In a small camera housing that swings about a fixed gear, this piece holds the camera block and the motor that drives the swing. Put the origin on the swing axis at the camera's flat side face, x forward along the view and z outward. The camera has two M2 threads at (8, ±11) and its back is at x = −11. The gear has 64 teeth, module 0.5, at z = 5.4 to 10.4, and a 14 mm hub that reaches in to z = 0.4. The motor is 16 mm across and 40 mm long, must lie beside the camera, and has a 10 mm boss, two M1.6 threads 13 mm apart and a 16-tooth pinion that starts 5 mm from its face; its peak is 0.4 N m. The housing's bore is 60 mm and its cover's inner face, at z = 11, gives the support. It is dry inside, and we build 60 a year.

Camera and motor both bear on the inner face of one flat plate, so a 3 mm disc of 6061-T6 is enough. It ends 2.4 mm short of the gear. A 14.5 mm hole lets the gear's hub through.

The mesh needs 0.5 x (16 + 64) / 2 = 20 mm between centres. Straight behind the axis, that puts the motor's front edge at x = −12, 1 mm behind the camera. The disc's 56 mm diameter just covers the motor and leaves 2 mm to the bore.

Four M3 screws with 8 mm spacers reach the cover outside the gear's 33 mm tip circle. Tooth forces of up to 0.4 / 0.004 = 100 N must not shift the mesh, so two dowels at (−5, ±23) locate the plate: one in a round hole, one in a short slot that points at it. The slot gives way only across the line of centres. The disc is laser-cut; seat, slot and small holes are milled in one set-up.

The model, in build123d:

```python
"""Carrier. Carries the camera block and the swing motor"""

import math
from build123d import *

CLEAR = {1.6: 1.8, 2: 2.4, 2.5: 2.9, 3: 3.4, 4: 4.5, 5: 5.5, 6: 6.6, 8: 8.4}  # clearance holes
TIGHT = 0.02
SIDES = (-1, 1)  # towards -y, towards +y
HEAD_MODULE = 0.5
HEAD_PINION = 16
ROLL_TEETH = 56
SWING_TEETH = 64
ROLL_MOTOR_R, SWING_MOTOR_R = (HEAD_MODULE * (HEAD_PINION + teeth) / 2 for teeth in (ROLL_TEETH, SWING_TEETH))
SMALL_PLATE_T = 3
SMALL_MOTOR_BOSS = 10
SMALL_MOTOR_HOLE = 6.5
CARRIER_D = 56
GEAR_HUB_D = 14
CARRIER_SCREWS = [(y, s * z) for y, z in ((8, 22), (-17, 17)) for s in SIDES]
CARRIER_DOWELS = [(-5, s * 23) for s in SIDES]
DOWEL_SLOT_W, DOWEL_SLOT_L = 3 + TIGHT, 4  # the slot's width, which is also the round hole's diameter, and its length
CAMERA_SCREWS = [(8, s * 11) for s in SIDES]
WAYS = {"+Z": (0, 0, 0), "-Z": (180, 0, 0), "+X": (0, 90, 0), "-X": (0, -90, 0), "+Y": (-90, 0, 0), "-Y": (90, 0, 0)}
ON_FACE = (Align.CENTER, Align.CENTER, Align.MIN)


def at(x, y, z, way="+Z", turn=0):
    """A place whose z axis points along way."""
    return Pos(x, y, z) * Rot(*WAYS[way]) * Rot(0, 0, turn)


def turned(profile):
    """A body of revolution about Z from its corners (diameter, z)."""
    with BuildPart() as part:
        with BuildSketch(Plane.XZ):
            Polygon(*[(d / 2, z) for d, z in profile], align=None)
        revolve(axis=Axis.Z)
    return part.part


def sink(places, *profile):
    """Cuts a round hole with the corners (diameter, depth) into the face at each place."""
    tool = turned([(0, 0), *[(d, -depth) for d, depth in profile], (0, -profile[-1][1])])
    with Locations(*places):
        add(tool, mode=Mode.SUBTRACT)


def drill(places, d, depth):
    sink(places, (d, 0), (d, depth))


def loop(w, h, r):
    """A rounded rectangle; where r is half its height, a slot or a circle."""
    with BuildSketch() as sketch:
        if 2 * r < min(w, h):
            RectangleRounded(w, h, r)
        elif w > h:
            SlotOverall(w, h)
        else:
            Circle(r)
    return sketch.sketch


def dowel_pair(first, second):
    """Locates a motor's plate: a reamed hole, and a slot that points at it. The slot lies across the gears' line of centres."""
    width, angle = DOWEL_SLOT_W, math.degrees(math.atan2(second[1] - first[1], second[0] - first[0]))
    drill([at(*first, SMALL_PLATE_T)], width, SMALL_PLATE_T)
    extrude(at(*second, 0, turn=angle) * loop(DOWEL_SLOT_L, width, width / 2), amount=SMALL_PLATE_T, dir=(0, 0, 1), mode=Mode.SUBTRACT)


with BuildPart() as plate:
    Cylinder(CARRIER_D / 2, SMALL_PLATE_T, align=ON_FACE)
    drill([at(0, 0, SMALL_PLATE_T)], GEAR_HUB_D + 0.5, SMALL_PLATE_T)
    drill([at(-SWING_MOTOR_R, 0, SMALL_PLATE_T)], SMALL_MOTOR_BOSS, SMALL_PLATE_T)
    drill([at(-SWING_MOTOR_R, s * SMALL_MOTOR_HOLE, SMALL_PLATE_T) for s in SIDES], CLEAR[1.6], SMALL_PLATE_T)
    drill([at(x, y, SMALL_PLATE_T) for x, y in CAMERA_SCREWS], CLEAR[2], SMALL_PLATE_T)
    drill([at(x, y, SMALL_PLATE_T) for x, y in CARRIER_SCREWS], CLEAR[3], SMALL_PLATE_T)
    dowel_pair(*CARRIER_DOWELS)

result = plate.part
```
